- It is the frame of a small robot gripper: it sits on the roll servo's shaft, holds the gripper servo and guides two sliding jaws.
- Datum: where the roll axis (x, jaws towards -x) crosses the gripper servo's shaft (z, up).
- Roll servo: a 24-tooth spline, 5.8 mm across, from x = 14.3 to 17.3. Its M2.5 screw goes in from the jaw side.
- Gripper servo: fitted from below, long side along y. The case is 19.8 mm wide and its top is at z = 6. A 12 mm boss stands on it. Its tabs are 2.5 mm thick, with their undersides at z = -3 and holes at x = ±5 and y = -14 and 34.2.
- ABS jaws: each hooks round a guide through a slot from x = -14.2 to -11.8 and z = -5.4 to 9.9. They slide along y and reach y = ±33.3 when open. Behind the guide they pass at z = 8.6.
- Loads: 10 N grip, 283 g held, 0.47 N·m of roll torque.
- 2,000 a year.

Acetal suits both main jobs: ABS jaws slide well on it, and it moulds a fine spline socket. At 2,000 a year one moulding replaces a frame, a rail and a shaft hub.

The rail is 2.2 mm thick and leaves the jaws 0.1 mm of play a side. It runs to y = ±33, so all but 0.3 mm of each guide stays on it when open. A 2.2 mm deck ties it to the back wall, and its top at z = 8.4 lets the jaws pass.

The servo slips up between rail and wall, and its boss enters a hole in the deck by 0.8 mm, up to z = 7; only the splined shaft comes through. Its far tab lies beyond the deck's end at y = 31, so only the near tab is screwed, to two posts. The back wall, 0.3 mm from the case, helps to steady it.

The neck is 10 mm across, which leaves 2.1 mm round the spline. Its screw and driver enter by a 5.8 mm hole in the rail, and this has to be done before the gripper servo fills the space. Four ears on the wall can take an adapter plate.

CAD program (build123d, mm):

```python
"""Gripper body."""

import math
from collections import namedtuple
from build123d import *

ON_FLOOR = (Align.CENTER, Align.CENTER, Align.MIN)
HANGING = (Align.CENTER, Align.CENTER, Align.MAX)
Spline = namedtuple("Spline", "teeth d root screw pitch")
SPLINE_24 = Spline(24, 5.8, 5.2, 2.5, 0.45)
Servo = namedtuple("Servo", "length width offset below tab top boss boss_d span holes across hole_d spline spline_top horn_face slope stepped", defaults=[False])
STANDARD = Servo(40.6, 19.8, 10.1, 26.6, 2.5, 9.4, 11.2, 12, 54.4, 48.2, 10, 4.2, SPLINE_24, 14.4, 16.2, 4)  # HS-645MG, 37.8 high
GRIP_CASE = STANDARD._replace(top=8.2, boss=10, spline_top=13.2)  # HS-422, 36.6 high
MINI = Servo(32.4, 16.8, 7.2, 23.5, 2, 5.8, 7.5, 11, 44.4, 39.4, 8.6, 2.6, SPLINE_24, 10.7, 12.5, 2)
SPLINE_GRIP = 0.06  # a socket is so much smaller than its spline
HORN_GAP = 0.2
M25_CLEAR = 2.8
PILOT_29 = 2.3
BOSS_D = 6.2  # for the servos' tab screws
DECK_TOP, DECK_T, DECK_HALF = 8.4, 2.2, 31
RAIL_X, RAIL_T, RAIL_HALF, RAIL_TOP, RAIL_BOTTOM, RAIL_HOLE = -14.1, 2.2, 33, 9.8, -5.3, 5.8
BACK_X, BACK_T, BACK_BOTTOM = 10.2, 2.5, -8
EAR_FACE_X, EAR_Y, EAR_Z, EAR_D, EAR_T, EAR_HOLE, EAR_RIB = BACK_X + 0.3, 29.2, 10.7, 6.4, 3.7, 2.9, 6
NECK_D, NECK_X, NECK_FLOOR = 10, 17.3, 1.8
GRIP_SERVO_Z = DECK_TOP - DECK_T - 1 - GRIP_CASE.top
ROOT_R = 0.6


def servo_holes(s):
    return [(s.offset + end * s.holes / 2, side * s.across / 2) for end in (-1, 1) for side in (-1, 1)]


def spline_points(spline, tight=0.0):
    count = 2 * spline.teeth
    return [tuple(Vector(((spline.root if k % 2 else spline.d) - tight) / 2, 0).rotate(Axis.Z, 360 * k / count))[:2] for k in range(count)]


NECK_SOCKET_X = NECK_X - (MINI.spline_top - MINI.boss - HORN_GAP)
GRIP_BOSS_Z = GRIP_SERVO_Z + GRIP_CASE.tab
GRIP_SCREWS = [(y, x) for x, y in servo_holes(GRIP_CASE)[:2]]

under = DECK_TOP - DECK_T
slope = math.tan(math.radians(0.6))
with BuildPart() as body:
    # deck, rail and back wall
    with BuildSketch(Plane.XZ) as deck:
        Polygon((RAIL_X + RAIL_T / 2, under - ROOT_R), (RAIL_X + RAIL_T - 0.1, under - ROOT_R), (RAIL_X + RAIL_T + ROOT_R, under), (BACK_X, under),
                (BACK_X + slope * (under - BACK_BOTTOM), BACK_BOTTOM), (BACK_X + BACK_T, BACK_BOTTOM), (BACK_X + BACK_T, DECK_TOP), (RAIL_X + RAIL_T / 2, DECK_TOP), align=None)
        fillet(deck.vertices().sort_by_distance((BACK_X, under, 0))[0], ROOT_R)
    extrude(amount=DECK_HALF, both=True)
    with BuildSketch(Plane.XZ):
        back = RAIL_X + RAIL_T
        Polygon((RAIL_X, RAIL_BOTTOM), (back - slope * (under - RAIL_BOTTOM), RAIL_BOTTOM), (back, under), (back, RAIL_TOP), (RAIL_X, RAIL_TOP), align=None)
    extrude(amount=RAIL_HALF, both=True)
    chamfer(body.edges().filter_by(Axis.X).filter_by(lambda e: abs(abs(e.center().Y) - RAIL_HALF) < 0.01), 0.5)
    # four ears for an adapter plate, on a rib at each end of the wall
    with BuildSketch(Plane.YZ.offset(EAR_FACE_X)):
        with GridLocations(2 * DECK_HALF - EAR_RIB, 0, 2, 1):
            Rectangle(EAR_RIB, 2 * EAR_Z)
    extrude(amount=BACK_X + BACK_T - EAR_FACE_X)
    with Locations(Plane.YZ.offset(EAR_FACE_X)), GridLocations(2 * EAR_Y, 2 * EAR_Z, 2, 2):
        Cone(EAR_D / 2, EAR_D / 2 - 0.1, EAR_T, align=ON_FLOOR)
        Cylinder(EAR_HOLE / 2, EAR_T, align=ON_FLOOR, mode=Mode.SUBTRACT)
    # neck with the socket for the roll servo's spline; its screw goes in through the rail
    with Locations(Plane.YZ.offset(BACK_X + BACK_T)):
        Cone(NECK_D / 2 + 0.15, NECK_D / 2, NECK_X - BACK_X - BACK_T, align=ON_FLOOR)
    with BuildSketch(Plane.YZ.offset(NECK_X)):
        Polygon(*spline_points(SPLINE_24, SPLINE_GRIP), align=None)
    extrude(amount=NECK_SOCKET_X - NECK_X, mode=Mode.SUBTRACT)
    with Locations(Plane.YZ.offset(NECK_X)):
        Cone(SPLINE_24.root / 2 - 0.1, SPLINE_24.d / 2 + 0.4, 0.8, align=HANGING, mode=Mode.SUBTRACT)
        Hole(M25_CLEAR / 2)
    with Locations(Plane.YZ.offset(RAIL_X)):
        Cone(RAIL_HOLE / 2, RAIL_HOLE / 2 - 0.3, NECK_SOCKET_X - NECK_FLOOR - RAIL_X, align=ON_FLOOR, mode=Mode.SUBTRACT)
    # the servo's seat: a hole for its boss and two posts for its short tab
    with Locations((0, 0, DECK_TOP)):
        Hole(GRIP_CASE.boss_d / 2 + 0.15, DECK_T)
    with Locations(*[(x, y, GRIP_BOSS_Z) for x, y in GRIP_SCREWS]):
        Cone(BOSS_D / 2 - 0.1, BOSS_D / 2 + 0.1, under - GRIP_BOSS_Z, align=ON_FLOOR)
        Cone(PILOT_29 / 2 + 0.05, PILOT_29 / 2 - 0.05, under - GRIP_BOSS_Z + 0.9, align=ON_FLOOR, mode=Mode.SUBTRACT)

result = body.part
```
